Design the piston of a double-acting air cylinder that works a vacuum valve. Positions are from the end cap's inner face.

- Bore 63 mm, honed; 85 mm between the cap's face and the cylinder's head. The stroke must be 67 mm, with soft stops at both ends.
- Closing air enters through the bore's wall, 2 mm from the cap's face, while the piston rests there.
- Rod: 15.95 mm, leaving toward the head, with an M6 thread in its end.
- Magnetic switches outside the aluminium cylinder must sense the piston at both ends.
- Air at 0.45 to 0.55 MPa; up to 1.7 kN pushing and 1.6 kN pulling on the rod. One stroke takes 1 to 2 s.
- A million cycles at 10 to 60 °C.
- 600 a year.

The 85 mm chamber less 67 mm of stroke leaves 18 mm. The piston takes 16 mm, and a 2.5 mm bumper let 1.5 mm into each face stands 1 mm proud.

6061 is light and non-magnetic, so the magnet's field reaches the switches. Rim, grooves and rod socket are turned in one chucking, which keeps them concentric.

From the cap's side the rim carries magnet, wear ring and seal. This order puts the seal ahead of the air inlet at rest. The rim is 62.6 mm, so only the wear ring and the seal touch the bore. The seal's groove, 58.5 mm at its root, squeezes a 2.62 mm cord by 14%.

The rod sits in a 16 mm socket, 4.5 mm deep below the bumper's recess, held by an M6 screw from behind. Between socket and screw head stay 4 mm of metal. Pulling with 1.6 kN shears them with about 13 MPa. A small O-ring groove in the socket's wall stops air leaking past the screw.

The model, in build123d:

```python
"""Piston. Z runs toward the head from the piston's face on the cap's side, which at rest stands 1 mm off the cap's inner face."""

from build123d import *

CLEAR = {3: 3.4, 5: 5.5, 6: 6.4, 8: 9}
LIFT = 55
CLAMP = 12
STROKE = LIFT + CLAMP
BORE = 63
BORE_L = 90
ROD_D = 16
CAP_SPIGOT = 5
BUMPER_D = 32
BUMPER_T = 2.5
BUMPER_SEAT = 1.5
BUMPER_PROUD = BUMPER_T - BUMPER_SEAT
PISTON_L = BORE_L - CAP_SPIGOT - STROKE - 2 * BUMPER_PROUD
PISTON_D = 62.6
MAGNET_GROOVE, WEAR_GROOVE, SEAL_GROOVE = (55, 1.3, 3), (60, 5.6, 4), (58.5, 11, 3.5)  # root, start, width
PISTON_CBORE, ROD_SOCKET, PISTON_GLAND = (11, 6), 6, (18.3, 11.2, 2)  # the gland lies in the socket's wall
UP = (Align.CENTER, Align.CENTER, Align.MIN)
DOWN = (Align.CENTER, Align.CENTER, Align.MAX)
CUT = Mode.SUBTRACT
UNDERSIDE = Plane.XY.rotated((180, 0, 0))


def level(z):
    return Plane.XY.offset(z)


def holes(face, d, depth, points=((0, 0),)):
    with Locations(face), Locations(*points):
        Cylinder(d / 2, depth, align=DOWN, mode=CUT)


def disc(d, z, length, mode=Mode.ADD):
    with Locations((0, 0, z)):
        Cylinder(d / 2, length, align=UP, mode=mode)


with BuildPart() as piston:
    disc(PISTON_D, 0, PISTON_L)
    for face in (UNDERSIDE, level(PISTON_L)):
        holes(face, BUMPER_D, BUMPER_SEAT)
    for root, start, width in (MAGNET_GROOVE, WEAR_GROOVE, SEAL_GROOVE):
        with BuildSketch(level(start)):
            Circle(BORE / 2)
            Circle(root / 2, mode=CUT)
        extrude(amount=width, mode=CUT)
    holes(UNDERSIDE, CLEAR[6], PISTON_L)
    holes(UNDERSIDE, *PISTON_CBORE)
    holes(level(PISTON_L), ROD_D, ROD_SOCKET)
    disc(*PISTON_GLAND, CUT)

result = piston.part
```
